A bench holder shuts a gate across a tool's handle; this part is the gate's beam. Positions are from the knob's axis: first along the gate towards the hinge, then up.

- An M8 star knob, 63 mm across, pulls on the outer face at (0, 0), by hand, with up to 1,000 N.
- A 20 mm thick plastic pad lies on the inner face, held by M5 bolts at (64, -3), (110, 21) and (110, -27). It presses on the handle, which spans 34 to 118 mm.
- A hinge leaf takes M5 bolts at (154, 15) and (154, -27). The hinge's axis is at 201 mm, with a barrel 20 mm in diameter.
- Fingers reach round the knob and swing the gate by its edges. Workshop air, cleaning fluids.
- 150 per year.

The knob pulls 34 mm outside the handle's edge, so the beam bends with 1,000 × 34 = 34 N m. A flat strip 88 mm high and 3 mm thick would see 250 MPa, above the 205 MPa at which 304 yields. Folding up two 18 mm legs brings that to about 65 MPa and makes the beam some 36 times stiffer, for two bends.

The part is cut by laser from 3.04 mm sheet with all its holes, then folded. It is 204 mm long, which ends it 13 mm short of the hinge's axis and so clear of the barrel. The legs point outwards, as the pad needs the flat side. They leave 82 mm between them, room for the 63 mm knob to turn.

The legs' free corners are rounded to 5 mm, since hands take the gate there. The cut edges between them can cut fingers as the laser leaves them, so all round the part they are deburred and rounded to 0.5 mm, before folding. The inside bend radius is 3.5 mm. Bolt holes are 5.5 mm and the knob's is 9 mm. Stainless needs no paint that cleaning would lift.

The model, in FreeCAD:

```python
"""Gate channel.

x runs inwards to the handle, y along the gate towards the hinge, and z up.
The knob's axis is at y = -76, z = -243, and the inner face at x = -45.
"""

import FreeCAD as App
import Part
from FreeCAD import Vector

CLEARANCE = {2.5: 2.9, 3: 3.4, 4: 4.5, 5: 5.5, 6: 6.6, 8: 9}
BODY_HALF, PLATE_T = 14, 11
FACE_X = BODY_HALF + PLATE_T
HANDLE_X0 = -FACE_X
SLAB_T = 20
PAD_X = HANDLE_X0 - SLAB_T
CHANNEL_T, CHANNEL_R, CHANNEL_LEG, CHANNEL_CORNER, CHANNEL_Y, CHANNEL_Z = 3.04, 3.5, 18, 5, (-92, 112), (-202, -290)
CHANNEL_EDGE = 0.5  # rounding of the cut edges, for the fingers
KNOB, PAD_BOLTS, LEAF_BOLTS = (-76, -243), [(34, -270), (34, -222), (-12, -246)], [(78, -270), (78, -228)]


def edges_at(shape, x, length):
    """Edges of the given length whose centre is at x."""
    return [e for e in shape.Edges if abs(e.CenterOfMass.x - x) < 1e-3 and abs(e.Length - length) < 1e-3]


def hole(d, depth, y, z):
    """Cutter for a hole at (y, z) that goes from the inner face toward -x."""
    return Part.makeCylinder(d / 2, depth, Vector(PAD_X, y, z), Vector(-1, 0, 0))


tip, web, (top, bottom), t = PAD_X - CHANNEL_LEG, PAD_X - CHANNEL_T, CHANNEL_Z, CHANNEL_T
length = CHANNEL_Y[1] - CHANNEL_Y[0]

corners = [(tip, top), (PAD_X, top), (PAD_X, bottom), (tip, bottom), (tip, bottom + t), (web, bottom + t), (web, top - t), (tip, top - t)]
points = [Vector(x, CHANNEL_Y[0], z) for x, z in corners]
channel = Part.Face(Part.makePolygon(points + points[:1])).extrude(Vector(0, length, 0))

# the bends, outside and inside
channel = channel.makeFillet(CHANNEL_R + t, edges_at(channel, PAD_X, length))
channel = channel.makeFillet(CHANNEL_R, edges_at(channel, web, length))

channel = channel.makeFillet(CHANNEL_CORNER, edges_at(channel, tip, t))
channel = channel.makeFillet(CHANNEL_EDGE, edges_at(channel, tip, length - 2 * CHANNEL_CORNER))  # runs on from the legs' tips round the whole outline

holes = [hole(CLEARANCE[5], t, y, z) for y, z in PAD_BOLTS + LEAF_BOLTS]
holes.append(hole(CLEARANCE[8], t, *KNOB))
channel = channel.cut(holes)

result = channel
Part.show(result)
```
